The rear of an indoor driverless carrier, 560 mm wide with 80 mm corners, needs a cover that also serves as its control panel, 300 a year. From centreline, floor and rear face: supports at x=±278 take M4 screws at y=167, z=110, 186 and 258; the deck's underside is at z=282, and a batten welded under it, from x=-175 to 175, y=2 to 7 and down to z=267, backs the cover against a 250 N knock at z=266; a bumper, screwed on at z=70, x=0 and ±160, and at y=125 on both sides, cuts inside the corners up to z=88, and its cable comes in through a 9 mm hole at x=-112, z=70; a scanner at x=247, y=55 looks out at z=211.5; corner lamps need 14 mm high windows at z=266; a main switch and a charging socket at x=56 and 98, z=146 need a removable hatch. Left of centre go a stop button, key switch and selector (22 mm), and three buttons and a socket (16 mm); a rib lies behind at z=198 to 203, and the stop button takes a 250 N slap.

One sheet can be panel, corners and flanks together. I choose 2 mm DC01, cut flat with every opening, rolled round the corners and powder coated. At 300 a year this needs no tool.

The scanner decides the most. Its slot is 15 mm high and runs round both corners, broken only by a 20 mm post at the middle that ties the upper band to the panel. On the scanner's side it runs 30 mm further along the flank. All controls sit below the slot and above the bumper, with the stop button outermost.

The hatch opening is 142 × 72 mm, with holes for four pressed-in M4 nuts round it. The lower corners are cut away to z=89 for the bumper. Fixing holes are 5.2 mm for M4, so the cover can be shifted to suit a welded frame.

A slap on the stop button is the weak spot. I estimate yield at about 320 N with the rib welded on, and that needs a test.

The model, in CadQuery:

```python
"""Rear cover. x=0 is the centreline, with +x to the right as seen from behind, and z=0 the floor. y=0 is the carrier's middle and +y is forward, so the rear face lies at y=-405."""

import cadquery as cq

BODY_W, BODY_L, CORNER_R = 560, 810, 80
CORNER_X, CORNER_Y = BODY_W / 2 - CORNER_R, BODY_L / 2 - CORNER_R
DECK_Z, DECK_T = 285, 3
FRAME_TOP = DECK_Z - DECK_T
COVER_T, COVER_FOOT, COVER_END = 2, 32, 221
SCAN_Z, SCAN_H, SCAN_END, SCAN_POST = 211.5, 15, 258, 20
SCAN_OPEN = 228
LAMP_Z, LAMP_H, LAMP_RUN = 266, 14, 4
COVER_SCREW_Y, COVER_SCREW_Z, SIDE_SCREW_Z = 238, 186, (110, 258)
COVER_HOLE = 5.2
BUMPER_Z = 70
BUMPER_H = 36
BUMPER_DEEP = 28
BUMPER_R = 130
SKIRT_R = BUMPER_R - BUMPER_DEEP  # the bumper takes a wider bend than the body, and passes under its corners
BUMPER_SCREW_X, BUMPER_SCREW_Y, BUMPER_LEAD_X = (-160, 0, 160), 280, 112
HATCH_X = 109
HATCH_Z = 146
HATCH_W = 182
HATCH_H = 84
HATCH_PITCH = (162, 60)
STOP_AT, KEY_AT, USB_AT, TEST_AT = (-184, 176), (-62, 148), (-94, 166), (-94, 118)
RELEASE_AT, RESET_AT, START_AT = (-142, 170), (-62, 179), (-62, 117)
CLINCH = {3: (4.2, 6.3, 1.5), 4: (5.4, 7.9, 2), 6: (8.7, 11, 4)}  # self-clinching nuts: hole, across, high
BOTH = (1, -1)
BUTTONS = [RESET_AT, START_AT, TEST_AT]


def plan_block(inset):
    """The end of the body as a solid block, with its faces inset from the body's."""
    return (
        cq.Workplane("XY", origin=(0, COVER_END, COVER_FOOT))
        .box(BODY_W - 2 * inset, BODY_L / 2 - inset - COVER_END, FRAME_TOP - COVER_FOOT, centered=(True, False, False))
        .edges("|Z and >Y")
        .fillet(CORNER_R - inset)
    )


def corner_block(s, x, y, z, height):
    """All that lies beyond x on side s and beyond y, from z upward by height."""
    return cq.Workplane("XY", origin=(s * (x + BODY_W / 2), y, z)).box(BODY_W, BODY_L, height, centered=(True, False, False))


def bore(y, places, diameter, reach=12):
    """Plain or tapped holes at places (x, z) through the wall that lies within reach of y."""
    return cq.Workplane("XZ", origin=(0, y, 0)).pushPoints(places).circle(diameter / 2).extrude(reach, both=True)


def end_cover():
    """The bent sheet with the scanner's slot, the lamps' windows and the screw holes. It is drawn at the front, y=405, and turned half round to the rear below."""
    cover = plan_block(0).cut(plan_block(COVER_T))
    for s, end in zip(BOTH, (SCAN_END, SCAN_OPEN)):
        cover = (
            cover.cut(corner_block(s, SCAN_POST / 2, end, SCAN_Z - SCAN_H / 2, SCAN_H))
            .cut(corner_block(s, BODY_W / 2 - SKIRT_R, BODY_L / 2 - SKIRT_R, 0, BUMPER_Z + BUMPER_H / 2 + 1))  # the bumper passes here
            .cut(corner_block(s, CORNER_X - LAMP_RUN, CORNER_Y - LAMP_RUN, LAMP_Z - LAMP_H / 2, LAMP_H))
        )
    side_screws = (
        cq.Workplane("YZ")
        .pushPoints([(BUMPER_SCREW_Y, BUMPER_Z)] + [(COVER_SCREW_Y, z) for z in (COVER_SCREW_Z, *SIDE_SCREW_Z)])
        .circle(COVER_HOLE / 2)
        .extrude(BODY_W, both=True)
    )
    return (
        cover.cut(side_screws)
        .cut(bore(BODY_L / 2, [(x, BUMPER_Z) for x in BUMPER_SCREW_X], COVER_HOLE))
        .cut(bore(BODY_L / 2, [(BUMPER_LEAD_X, BUMPER_Z)], 9))
    )


hatch = (
    cq.Workplane("XZ", origin=(HATCH_X, -BODY_L / 2, HATCH_Z))
    .rect(HATCH_W - 40, HATCH_H - 12)
    .extrude(COVER_T * 2, both=True)
    .edges("|Y")
    .fillet(6)
)
hatch_screws = (
    cq.Workplane("XZ", origin=(HATCH_X, -BODY_L / 2, HATCH_Z))
    .rarray(*HATCH_PITCH, 2, 2)
    .circle(CLINCH[4][0] / 2)
    .extrude(12, both=True)
)

result = (
    end_cover()
    .rotate((0, 0, 0), (0, 0, 1), 180)
    .cut(bore(-BODY_L / 2, [STOP_AT, KEY_AT, RELEASE_AT], 22.3))
    .cut(bore(-BODY_L / 2, [*BUTTONS, USB_AT], 16.2))
    .cut(hatch)
    .cut(hatch_screws)
)
```
